Each side frame of a bench-top walking robot has two lengthwise rails. At one end, a sloping member ties both rails to a cross member. Two are needed a year.

Positions are (u, v) in mm from one datum: u runs up a 45° slope, v square to it, up and outboard. Seen from the rails, v lies a quarter turn anticlockwise from u.
- The rails butt against one face. Their M4 threads lie at (-53.0, 4.2), (-45.3, -3.5), (46.0, 0) and (53.7, -7.8).
- The cross member lies against the opposite face, held by M4 bolts at (-12.4, 10.3), (8.1, -10.3) and (-20.2, -7.4).
- An 8 mm guide rod enters from the rails' side at (30.1, 8.8), reaches 13.75 mm past the rails' ends, and must not escape endwise.
- A foot's load bends the member in the plane of the slope with up to 6 N m.
- All screws must stay tight. The robot should be light.

Seven M4 screws and a rod end have to meet on one light member, and 6 N m is little. I saw it from 30 x 15 x 1 mm tube in 6063-T6 and drill it, which suits two pieces. Even through the bolt holes it bears only about 11 MPa.

The screws set the size. They spread to 10.3 mm either side of the middle, and with 6 mm holes that takes 26.5 of the 28 mm inside the tube. A length of 120 mm leaves 3 mm beyond the last hole.

Tightened on bare 1 mm walls, the screws would squash the tube. So each hole is 6 mm in the outer wall and 4.5 in the wall on the rails' side. A spacer sleeve can go in through the large hole, stand on the far wall and take the clamping force.

The guide rod's 8 mm hole goes through the rails' side only. The outer wall, left whole there, keeps the rod in.

The model, in build123d:

```python
"""Tail strut. X is u, Y is v, and +Z faces the rails."""

from build123d import *

CLEAR = {2: 2.4, 2.5: 2.9, 3: 3.4, 4: 4.5}
TUBE_W, TUBE_T, TUBE_WALL, TUBE_R = 30, 15, 1, 0.3
STRUT_L, STRUT_SLOPE, STRUT_AT = 120, 45, (-85, 111.5)
CROSSBAR_BOLTS = [(-101, 110), (-72, 110), (-94, 92)]
SLEEVE_HOLE = 6
LOWER_RAIL, UPPER_RAIL, RAIL_SCREWS = (-120, 77), (-47, 144), 11
SCREW_AT = (-113, 133)
GUIDE_D = 8
UPPER_GUIDE = (43, 6)


def facing(origin, z=(0, 0, 1), x=None):
    """A place whose Z points along z."""
    return Plane(origin, x_dir=x, z_dir=z).location


def on_strut(y, z):
    """A point of the side frame, along and across the strut."""
    point = Vector(y - STRUT_AT[0], z - STRUT_AT[1]).rotate(Axis.Z, -STRUT_SLOPE)
    return point.X, point.Y


RAIL_ENDS = [(y + way * RAIL_SCREWS / 2, z) for y, z in (LOWER_RAIL, UPPER_RAIL) for way in (-1, 1)]
STRUT_HOLES = [on_strut(*point) for point in RAIL_ENDS + CROSSBAR_BOLTS]
STRUT_GUIDE = on_strut(SCREW_AT[0] + UPPER_GUIDE[0], SCREW_AT[1] + UPPER_GUIDE[1])


def frame_tube(length, holes, inner_wall):
    """inner_wall is the side along Z that the sleeves stand on; they go in through the other."""
    with BuildPart(mode=Mode.PRIVATE) as part:
        with BuildSketch(Plane.YZ):
            RectangleRounded(TUBE_W, TUBE_T, TUBE_R)
            Rectangle(TUBE_W - 2 * TUBE_WALL, TUBE_T - 2 * TUBE_WALL, mode=Mode.SUBTRACT)
        extrude(amount=length / 2, both=True)
        with Locations(*[facing((*at, -inner_wall * TUBE_T / 2), (0, 0, -inner_wall)) for at in holes]):
            CounterBoreHole(CLEAR[4] / 2, SLEEVE_HOLE / 2, TUBE_T / 2)
    return part.part


inner_wall = 1

with BuildPart() as part:
    add(frame_tube(STRUT_L, STRUT_HOLES, inner_wall))
    with Locations((*STRUT_GUIDE, inner_wall * TUBE_T / 2)):  # seat of the upper guide rod
        Cylinder(GUIDE_D / 2, TUBE_T, mode=Mode.SUBTRACT)

result = part.part
```
